Sloping panel on the left of a robot's housing. It leads from the low front deck up to the rear cowl and carries a speaker that must sound forward and up to a standing guest.

- Datum: the floor under the middle of the drive axle.
- Foot: on the deck, 136 mm ahead and about 193 mm up.
- Head: at the cowl's top plate, 112 mm behind and 500 mm up.
- Outer side: an upright wall with 330 mm outside radius, centred 64 mm to the right of the datum.
- Inner side: a round well of 192 mm radius, centred 10 mm ahead. From 88 mm ahead onward, a straight line 176 mm to the left.
- Speaker: frame 52 mm square, four M3 screws on a 42 mm square, fitted from inside.
- Its edges are welded to 1.2 mm sheet steel, at the head to 2 mm. 50 a year, with no money for press tools.

With no press tool, the panel may curve one way only. I cut it flat by laser, holes included, from 1.2 mm DC01 and roll it to a 500 mm radius. It leaves the deck at 28° and reaches the cowl at 74°, a hollow sweep about 405 mm long. The sides are trimmed to the outer wall and the well, and weld to them.

The speaker sits where the slope is 47.5°, so it faces forward and up. The panel there is only about 74 mm wide. With its centre 220 mm left of the datum, the 52 mm frame fits between well and wall. On this radius a flat frame stands off by just 26²/1,000 = 0.7 mm, which the screws can take up.

The grille is 57 holes of 3 mm on a 6 mm grid, centred within a 50 mm circle. They open about a fifth of that circle and keep fingers off the cone. Four 3.4 mm holes take the speaker's screws.

CAD program (CadQuery, mm):

```python
"""Ramp left."""

from math import acos, cos, degrees, hypot, radians, sin, tan
import cadquery as cq

FAR = 2000
CLEAR = {2: 2.4, 3: 3.4, 4: 4.5, 5: 5.5, 6: 6.6, 8: 9}  # ISO 273 clearance holes


def sind(a):
    return sin(radians(a))


def cosd(a):
    return cos(radians(a))


def tand(a):
    return tan(radians(a))


def polar(r, a, about=(0, 0)):
    return about[0] + r * cosd(a), about[1] + r * sind(a)


SHELL_T = 1.2
FLANK_R, FLANK_Y = 330, 64
DECK_Z = 168
DECK_SLOPE = 10
PLATFORM_X = -10
WELL_R = 192
CHEEK_Y = 176
RAMP_X = -136
RAMP_START = 28
RAMP_R = 500
COWL_TOP = 500
GRILLE_ANGLE, GRILLE_Y, GRILLE_PITCH, GRILLE_D, SPEAKER_HOLES = 47.5, 220, 6, 50, 42


def deck_z(x):
    return DECK_Z - x * tand(DECK_SLOPE)


RAMP_CENTRE = polar(RAMP_R, RAMP_START + 90, (RAMP_X, deck_z(RAMP_X) + SHELL_T * cosd(RAMP_START + DECK_SLOPE) / cosd(DECK_SLOPE)))
RAMP_END = degrees(acos((RAMP_CENTRE[1] - COWL_TOP) / RAMP_R))


def ramp_arc(r):
    return [polar(r, a - 90, RAMP_CENTRE) for a in (RAMP_START, (RAMP_START + RAMP_END) / 2, RAMP_END)]


def on_ramp_face(face):
    return all(
        abs(hypot(v.X - RAMP_CENTRE[0], v.Z - RAMP_CENTRE[1]) - RAMP_R) < 0.01
        for v in face.Vertices()
    )


holes = [(i * GRILLE_PITCH, j * GRILLE_PITCH) for i in range(-4, 5) for j in range(-4, 5) if hypot(i, j) * GRILLE_PITCH <= GRILLE_D / 2]

under, over = ramp_arc(RAMP_R + SHELL_T), ramp_arc(RAMP_R)
flank = cq.Workplane("XY").center(0, FLANK_Y).circle(FLANK_R).extrude(FAR)
well = cq.Workplane("XY").center(PLATFORM_X - 0.4, 0).circle(WELL_R + 0.3).extrude(FAR)
platform = cq.Workplane("XY").center(PLATFORM_X - FAR / 2, 0).rect(FAR, 2 * CHEEK_Y).extrude(FAR)

trimmed = (
    cq.Workplane("XZ")
    .workplane(offset=100)
    .moveTo(*under[0])
    .threePointArc(under[1], under[2])
    .lineTo(*over[2])
    .threePointArc(over[1], over[0])
    .close()
    .extrude(FLANK_R - 100)
    .intersect(flank)
    .cut(well)
    .cut(platform)
)

ramp = cq.Workplane(obj=trimmed.faces().filter(on_ramp_face).val().thicken(-SHELL_T))

grille_x, grille_z = polar(RAMP_R, GRILLE_ANGLE - 90, RAMP_CENTRE)
grille = cq.Plane(
    origin=(grille_x, -GRILLE_Y, grille_z),
    xDir=(cosd(GRILLE_ANGLE), 0, sind(GRILLE_ANGLE)),
    normal=(-sind(GRILLE_ANGLE), 0, cosd(GRILLE_ANGLE)),
)
ramp = ramp.cut(cq.Workplane(grille).pushPoints(holes).circle(3 / 2).extrude(5, both=True))
ramp = ramp.cut(
    cq.Workplane(grille)
    .rarray(SPEAKER_HOLES, SPEAKER_HOLES, 2, 2)
    .circle(CLEAR[3] / 2)
    .extrude(5, both=True)
)

result = ramp
```
